A drone's flight controller must sit level at the centre of the hub, above the power board. Please design the deck that carries it.

From the hub's centre, x right and y rearward, four M3 standoffs rise from the board at x ±32, y ±55.4. They are 6 mm across and 15 mm tall. The controller is 54 mm in x, 39 mm in y, weighs 42 g and sticks down on a foam pad. It has plugs on all four sides.

Two battery terminals stand on the same board at x ±11, y −35. They are 13 mm square, their studs rise 25 mm above the board, and heavy lugs leave them toward the front. They must stay reachable from above with a socket spanner. Thin leads from the controller need somewhere to be tied near the standoffs. It is dry in there, but it vibrates. We build 100 a year.

The terminals decide the outline. They rise 25 mm and the deck lies at 15 mm, so it has to go round them. I make it an H: a centre panel of 64 × 42 mm under the controller, and a bar 12 mm wide down each side to the standoffs.

The panel's front edge is at y −21, 7.5 mm from the terminals, and the bars' inner edges are 8.5 mm from them. That leaves the studs and lugs open from above and from the front. The bars are also narrow enough to take a cable tie round them between panel and screw.

With 42 g to carry, 2 mm phenolic laminate is ample, and the flat shape is simply cut out. The inner corners are rounded to 5 mm, where vibration would otherwise start a crack. The four holes are 3.4 mm.

The model, in FreeCAD:

```python
"""Controller deck."""

from math import cos, radians, sin

import FreeCAD as App
import Part
from FreeCAD import Vector

CLEAR = {2.5: 2.9, 3: 3.4, 4: 4.5, 5: 5.5, 6: 6.6}  # ISO 273, medium
PLATE_T = 2
BOARD_HOLE_R = 64
DECK_ANGLES = (60, 120, 240, 300)
PILOT = (54, 39, 16)


def polar(r, angle):
    return r * cos(radians(angle)), r * sin(radians(angle))


def slot(cx, half, r):
    right_low, right_high = Vector(cx + r, -half, 0), Vector(cx + r, half, 0)
    left_low, left_high = Vector(cx - r, -half, 0), Vector(cx - r, half, 0)
    wire = Part.Wire([
        Part.LineSegment(right_low, right_high).toShape(),
        Part.Arc(right_high, Vector(cx, half + r, 0), left_high).toShape(),
        Part.LineSegment(left_high, left_low).toShape(),
        Part.Arc(left_low, Vector(cx, -half - r, 0), right_low).toShape(),
    ])
    return Part.Face(wire).extrude(Vector(0, 0, PLATE_T))


DECK_HOLES = [polar(BOARD_HOLE_R, angle) for angle in DECK_ANGLES]

x, y = DECK_HOLES[0]
width = PILOT[1] + 3
part = Part.makeBox(2 * x, width, PLATE_T, Vector(-x, -width / 2, 0))
part = part.multiFuse([slot(cx, y, 6) for cx in (-x, x)]).removeSplitter()

corners = [
    e for e in part.Edges
    if e.BoundBox.ZLength > PLATE_T / 2 and abs(e.CenterOfMass.y) < y / 2
]
part = part.makeFillet(5, corners)

for hx, hy in DECK_HOLES:
    part = part.cut(Part.makeCylinder(CLEAR[3] / 2, PLATE_T + 2, Vector(hx, hy, -1)))

result = part
Part.show(result)
```
